- Part of an air-driven slide that pushes a stack of planks. It joins two uprights and carries a pushing finger and an end damper.
- Datum: the uprights' common face, and the floor. The uprights are 110 mm wide, 740 mm between centres, and end at a height of 840 mm.
- The finger's plate lies 80 mm from that face, at heights of 820 to 860 mm. It laps the part's front end by 150 mm.
- The damper stands on the front end, 40 mm from the face at a height of 835 mm.
- A fixed beam passes underneath, top at 790 mm.
- Load: 1,680 N along the slide, applied at the finger, 907 mm high and 86 mm from the face.
- Needed: 24 a year.

The neighbours ask for a body 80 mm deep between uprights and finger, and 40 mm high beside the finger. A rectangular tube of 80 x 40 x 3 in S235, laid flat, gives both flat faces for welding with no cutting except the saw.

The push acts 67 mm above the tube's axis and 46 mm beside it. That makes 113 N m upright and 77 N m sideways, or 13 and 6 MPa, so a 3 mm wall is ample. The sawn end also gives the damper's plate a full ring to weld to.

At 800 mm it covers the whole front upright, runs 15 mm past it, and laps the rear one by 45 mm. The underside passes 30 mm above the fixed beam. Ends are dressed by hand and the arm is painted.

CAD program (build123d, mm):

```python
"""Slide arm, drawn about its own middle: x points from the uprights to the finger, y up, and z along the slide to the front end."""

from build123d import *

SLIDE_ARM_L = 800
SLIDE_ARM_W = 80
SLIDE_ARM_H = 40
EDGE_BREAK = 0.3  # on the edges of both sawn ends, dressed by hand


def face_edges(part):
    """The edges round both faces of a plate, or both ends of a sawn length."""
    return part.faces().filter_by(Plane.XY).edges()


def box_section(w, h, wall, corner=None):
    corner = corner or 2 * wall
    with BuildSketch() as section:
        RectangleRounded(w, h, corner)
        RectangleRounded(w - 2 * wall, h - 2 * wall, corner - wall, mode=Mode.SUBTRACT)
    return section.sketch


with BuildPart() as part:
    extrude(box_section(SLIDE_ARM_W, SLIDE_ARM_H, 3), amount=SLIDE_ARM_L / 2, both=True)
    chamfer(face_edges(part), EDGE_BREAK)

result = part.part
```
